Design the cover for the right foot of a small soccer robot. It hides the metal foot plate and its edge, and is what meets the ball. Datum: the point of the plate's top below the ankle; mm.

- Plate: 3 thick, reaching 40.2 to the outside, 26.2 to the inside, 56.2 to the toe and 55.2 to the heel, with 7.2 corner radii. A 1 thick rubber sole lies under it and must stay the lowest part.
- M2 threads through the plate: 35 outside and 21 inside, each at 50 toward the toe and 49 toward the heel.
- The ankle's fork stands on the plate: a base 28 wide and 3 high, from 19.5 in front to 54.5 behind. It widens to a 35 circle centred 10 behind the datum.
- The folded shin comes down to 7.5 above the plate when the ankle also rolls 25 degrees.
- Knocks: a 25 g ball, and the other foot.
- Ten a year, indoors.

A thin shell that reaches down round the plate protects its edge and gives the ball a smooth face. I print it in PA12 powder: it bends under a knock instead of cracking, and ten a year don't justify a mould.

The outline is 115 x 70 mm. Its 1.5 mm rim clears the plate by 0.3 mm and ends level with the plate's underside, so the sole alone touches the floor. The top is 1.6 mm thick and 4.6 mm high at mid-length, and falls gently toward toe and heel, which leaves about 3 mm under the folded shin at its lowest.

An opening 32 mm wide, with a round bulge, leaves at least 1 mm round the fork's base. It runs out at the heel, where the rim alone closes the outline, so the cover can be lifted off over the fork once the ankle is out of it. Four 7 mm bosses take M2 x 4 screws with sunk heads on 1.5 mm of plastic. Two rows of 1.6 mm holes pierce each side of the rim.

The model, in FreeCAD:

```python
"""Foot cover mirrored."""

import math
import FreeCAD as App
import Part
from FreeCAD import Vector

WALL = 1.6  # printed shells
PRINT_CLEAR = 2.5
HEAD_ROOM = 4.8
SERVO_W = 21.0
SERVO_H = 33.0
HORN_RISE = 5.0
CASE, FLANK = SERVO_H / 2, SERVO_W / 2
SPAN = CASE + HORN_RISE  # from a servo's middle to the face of its horn
WASHER_D = 34.0
YAW_BEHIND = 10.0
CARRIER_FRONT = 5.0
CARRIER_BACK = 3.0
ROLL_SERVO_Y = FLANK + CARRIER_BACK + CASE
YOKE_W = 28.0
YOKE_BEND = 4.0
YOKE_PLAY = 1.0
YOKE_FRONT, YOKE_BACK = -(FLANK + CARRIER_FRONT + YOKE_PLAY), ROLL_SERVO_Y + SPAN
FOOT_X = (-28.0, 42.0)
FOOT_Y = (-58.0, 57.0)
FOOT_R = 9.0
FOOT_T = 3.0
FOOT_TOP = 4.6
FOOT_RIM, FOOT_SEAT, FOOT_CROWN = 1.5, 1.5, 1100.0
FOOT_COVER_AT = [(x, y) for x in (-21.0, 35.0) for y in (-50.0, 49.0)]


def oblong(us, vs, radius, z, height):
    """A block from z upwards with rounded upright edges."""
    block = Part.makeBox(us[1] - us[0], vs[1] - vs[0], height, Vector(us[0], vs[0], z))
    return block.makeFillet(radius, [e for e in block.Edges if e.BoundBox.ZLength > height / 2])


def about(size, middle=0):
    return middle - size / 2, middle + size / 2


def yoke_swelling(height, grow=0):
    """The fork's base where it widens to a circle, wider by grow on each side."""
    half, front, back = YOKE_W / 2 + grow, YOKE_FRONT + YOKE_BEND + 2, YOKE_BACK - YOKE_BEND - 2
    radius = WASHER_D / 2 + 0.5 + grow

    # angles at which the lines from the corners touch the circle
    first = math.atan2(front - YAW_BEHIND, half) + math.acos(radius / math.hypot(half, front - YAW_BEHIND))
    last = math.atan2(back - YAW_BEHIND, half) - math.acos(radius / math.hypot(half, back - YAW_BEHIND))

    def touch(side, angle):
        return Vector(side * radius * math.cos(angle), YAW_BEHIND + radius * math.sin(angle), 0)

    edges = [
        Part.makeLine(Vector(half, front, 0), touch(1, first)),
        Part.Arc(touch(1, first), touch(1, 0), touch(1, last)).toShape(),
        Part.makeLine(touch(1, last), Vector(half, back, 0)),
        Part.makeLine(Vector(half, back, 0), Vector(-half, back, 0)),
        Part.makeLine(Vector(-half, back, 0), touch(-1, last)),
        Part.Arc(touch(-1, last), touch(-1, 0), touch(-1, first)).toShape(),
        Part.makeLine(touch(-1, first), Vector(-half, front, 0)),
        Part.makeLine(Vector(-half, front, 0), Vector(half, front, 0)),
    ]
    return Part.Face(Part.Wire(edges)).extrude(Vector(0, 0, height))


def make_foot_cover():
    """From the top of the foot plate. It is crowned from toe to heel, and its rim is pierced along both sides."""
    def dome(inset, top):
        body = oblong((FOOT_X[0] + inset, FOOT_X[1] - inset), (FOOT_Y[0] + inset, FOOT_Y[1] - inset),
                      FOOT_R - inset, -FOOT_T, FOOT_T + FOOT_TOP + 1)
        crown = Part.makeCylinder(FOOT_CROWN, 100)
        crown.Placement = App.Placement(Vector(-50, 0, top - FOOT_CROWN), App.Rotation(Vector(0, 1, 0), 90))
        return body.common(crown).Solids[0]

    part = dome(0, FOOT_TOP)
    part = part.makeChamfer(1, max(part.Faces, key=lambda f: f.CenterOfMass.z).Edges)
    part = part.cut(dome(FOOT_RIM, FOOT_TOP - WALL))
    part = part.fuse([Part.makeCylinder(7 / 2, FOOT_TOP - 2, Vector(x, y, 0)) for x, y in FOOT_COVER_AT])
    part = part.removeSplitter()

    part = part.cut(oblong(about(YOKE_W + 4), (YOKE_FRONT - 6, YOKE_BACK + 6), 2, 0, FOOT_TOP + 1))
    part = part.cut(yoke_swelling(FOOT_TOP + 1, 1))

    part = part.cut([
        Part.makeCylinder(0.8, 100, Vector(-50, -18 + (k - 5) * 4.5, -0.2 + side * 2.8 / 2), Vector(1, 0, 0))
        for k in range(11) for side in (-1, 1)
    ])

    for x, y in FOOT_COVER_AT:
        part = part.cut(Part.makeCylinder(PRINT_CLEAR / 2, FOOT_TOP, Vector(x, y, 0)))
        part = part.cut(Part.makeCylinder(HEAD_ROOM / 2, FOOT_TOP - FOOT_SEAT, Vector(x, y, FOOT_SEAT)))
    return part.removeSplitter()


piece = make_foot_cover()

result = piece.mirror(Vector(0, 0, 0), Vector(1, 0, 0))
Part.show(result)
```
